The sleeve passes a threaded barrel's clamping force to a vibrating plate and anchors the cable that feeds it. Datum: the plate's dry face, measured rearward.

- Plate: may be pressed only on four ears 9.7 wide, out to 24.6 mm diameter.
- Crown round the plate: outside 24.6, four slots 10 wide, ending at 2.8. It must carry no clamp load.
- Piezo disc 20 × 2.1 on the plate, with two soldered leads behind it.
- Barrel: bore 25, shoulder at 10.3 open to 20 mm.
- Rear cap: room 15 mm across, ending at 18.3.
- Cable 2.5 mm, with a hexagonal crimp 3.25 across flats and 6 long on its braid. Pull 50 N; no twist or push may reach the solder.
- Thrust from the liquid 76 N. Dry, beside 39 V RF.
- 300 a year.

The piece must insulate, stay stiff under a lasting clamp and hold a small thread, so it is PEEK, turned, with the legs milled.

Four legs 3.3 mm long reach the ears through the crown's slots and keep the body 0.5 mm off the crown. They offer about 62 mm², so 76 N is 1.2 MPa. A 21.5 mm bore clears the disc, and the roof leaves 6.2 mm behind it for the leads.

The crimp drops into a 3.9 mm well from the front, and a 2 mm floor with a 2.7 mm hole stops it. A 50 N pull bears on 3.4 mm², or 15 MPa. An M3 cross hole takes a set screw onto a flat of the crimp, against twist and push.

The well needs length, so a 14 mm neck runs 7 mm behind the shoulder, inside the cap's room.

The part in build123d (millimetres):

```python
"""Pressure sleeve."""

from build123d import *

BREAK = 0.3  # broken edges
CROWN_D = 24.6
KEYWAY_W, KEY_PLAY = 10, 0.3  # four slots in the crown take the barrel's drag off leads and seal
SLEEVE_L, SLEEVE_BORE, SLEEVE_END, LEG_L = 10.3, 21.5, 2, 3.3  # its four legs press the plate's ears
NECK_D, NECK_L, WELL_D, WELL_DEPTH = 14, 7, 3.9, 7
CABLE_HOLE = 2.7
GRIP = 3
GRIP_AT = 2.5
KEY_W = KEYWAY_W - KEY_PLAY
BARREL_D = 29
ON_BASE = (Align.CENTER, Align.CENTER, Align.MIN)


def rod(d, z0, z1, mode=Mode.ADD):
    with Locations((0, 0, z0)):
        Cylinder(d / 2, z1 - z0, align=ON_BASE, mode=mode)


def bore(d, z0, z1):
    rod(d, z0, z1, Mode.SUBTRACT)


def cross(width):
    """Two crossed bars that span the crown."""
    for angle in (0, 90):
        Rectangle(BARREL_D, width, rotation=angle)


def rims(piece, *places):
    """The round edges at each (diameter, z)."""
    return [e for e in piece.edges().filter_by(GeomType.CIRCLE) for d, z in places
            if abs(e.radius - d / 2) + (e.arc_center - Vector(0, 0, z)).length < 0.001]


roof = SLEEVE_L - SLEEVE_END
with BuildPart() as sleeve:
    with BuildSketch():
        cross(KEY_W)  # legs, in the crown's keyways
        Circle(CROWN_D / 2, mode=Mode.INTERSECT)
    extrude(amount=LEG_L)
    rod(CROWN_D, LEG_L, SLEEVE_L)
    rod(NECK_D, SLEEVE_L, SLEEVE_L + NECK_L)
    bore(SLEEVE_BORE, 0, roof)
    bore(WELL_D, roof, roof + WELL_DEPTH)
    bore(CABLE_HOLE, 0, SLEEVE_L + NECK_L)
    chamfer(rims(sleeve, (CROWN_D, SLEEVE_L), (NECK_D, SLEEVE_L + NECK_L)), BREAK)
    with Locations(Pos(0, 0, SLEEVE_L + GRIP_AT) * Rot(0, 90, 0)):
        bore(GRIP, 0, NECK_D)

result = sleeve.part
```
